Between motor and wheels, a toy robot's foot has a middle gear stage that must slow the motion by 3.75:1 on each side of it: once from the stage before, once to the axle. Both neighbours are acetal with module 0.5 and 20° teeth, and their shafts lie 9.6 mm away: an 8-tooth pinion, shifted out by 0.4 module, and a 30-tooth gear, shifted in by as much. The gear spins free on a fixed 1.5 mm steel pin between walls 8.4 mm apart. From the lower wall, the 30-tooth neighbour occupies 0.3 to 2.7 mm, and the pinion 2.7 to 5.7 mm. On the pinion's shaft, from 5.7 to 8.1 mm, sits a 28-tooth wheel 14.75 mm across. The middle gear turns at about 690 rpm and passes up to 8.3 mN m, in grease, and should run quietly. The toy needs 400,000 a year.

Both neighbours are acetal, and acetal running on acetal tends to squeak and wear. Nylon against it runs more quietly, so this gear is PA6, with wheel and pinion moulded in one piece.

The wheel has 30 teeth and the pinion 8, which gives 3.75:1 on each side. An 8-tooth pinion is undercut at 20°, so its teeth are shifted out by 0.4 module, which thickens their roots, and the wheel's are shifted in to match. The shafts lie 0.1 mm beyond the exact distance, so the teeth never bind.

The wheel is 2.4 mm wide, and the pinion 2.85 mm long, so that it covers its neighbour's full face. At 8.3 mN m the pinion's teeth carry 8.3 / 2 = 4.1 N.

On the wheel's other face a 3.6 mm hub fills the rest of the space. It clears the 28-tooth wheel beside it by 9.6 - 7.375 - 1.8 = 0.4 mm. The whole is 8.1 mm long between the walls, which leaves 0.3 mm of float and needs no washers. The 1.6 mm bore runs on the pin over the full length, which keeps the gear upright.

CAD program (CadQuery, mm):

```python
"""Second gear. z = 0 is the wheel's face on the pinion's side, 3 mm above the lower wall; the pinion points down to that wall."""

import math
import cadquery as cq


def polar(centre, radius, angle):
    return centre[0] + radius * math.cos(math.radians(angle)), centre[1] + radius * math.sin(math.radians(angle))


SLIP = 0.1
MODULE = 0.5
PINION = 8
SECOND = 30
SHIFT = 0.4
BACKLASH = 0.03
ADDENDUM = (0.9, 1.15)  # pinion, wheel: a contact ratio of 1.25 with the shafts 9.6 apart, and of 1.07 at 9.7
MESH_ANGLES = (152, 185, 184)  # from each shaft to the next, from the axle to the motor
GEAR_W, GEAR_GAP, GEAR_HUB, GEAR_PIN = 2.4, 0.3, 3.6, (1.5, 12)


def tip_radius(teeth):
    return MODULE * (teeth / 2 + (ADDENDUM[0] + SHIFT if teeth == PINION else ADDENDUM[1] - SHIFT))


def gear_profile(teeth, angle):
    """Involute teeth, 20 degrees, with one tooth on the given angle; pinions are shifted out and wheels in."""
    shift, alpha = SHIFT if teeth == PINION else -SHIFT, math.radians(20)
    pitch, tip = MODULE * teeth / 2, tip_radius(teeth)
    base, root = pitch * math.cos(alpha), pitch + MODULE * (shift - 1.25)
    involute = lambda a: math.tan(a) - a
    half = lambda r: math.degrees((MODULE * (math.pi / 2 + 2 * shift * math.tan(alpha)) - BACKLASH) / (2 * pitch) + involute(alpha) - involute(math.acos(min(base / r, 1))))
    radii = [base + (tip - base) * share for share in (0, 0.1, 0.35, 0.65, 1)]
    profile = cq.Workplane("XY").moveTo(*polar((0, 0), root, angle - half(base)))
    for k in range(teeth):
        middle = angle + 360 * k / teeth
        rise, fall = [[polar((0, 0), r, middle + way * half(r)) for r in radii] for way in (-1, 1)]
        end, gap, following = [polar((0, 0), root, middle + a) for a in (half(base), 180 / teeth, 360 / teeth - half(base))]
        profile = (
            profile.lineTo(*rise[0])
            .spline(rise[1:], includeCurrent=True)
            .lineTo(*fall[-1])
            .spline(fall[-2::-1], includeCurrent=True)
            .lineTo(*end)
            .threePointArc(gap, following)
        )
    return profile.close()


def wheel_profile(teeth, angle):
    """A wheel with a gap on the given angle."""
    return gear_profile(teeth, angle + 180 / teeth)


wheel = wheel_profile(SECOND, MESH_ANGLES[1]).extrude(GEAR_W)
pinion = gear_profile(PINION, MESH_ANGLES[0] - 180).extrude(-(GEAR_W + 1.5 * GEAR_GAP))
hub = cq.Workplane("XY").workplane(offset=1).circle(GEAR_HUB / 2).extrude(2 * GEAR_W + 1.5 * GEAR_GAP - 1)
bore = cq.Workplane("XY").circle((GEAR_PIN[0] + SLIP) / 2).extrude(9, both=True)

result = wheel.union(pinion).union(hub).cut(bore)
```
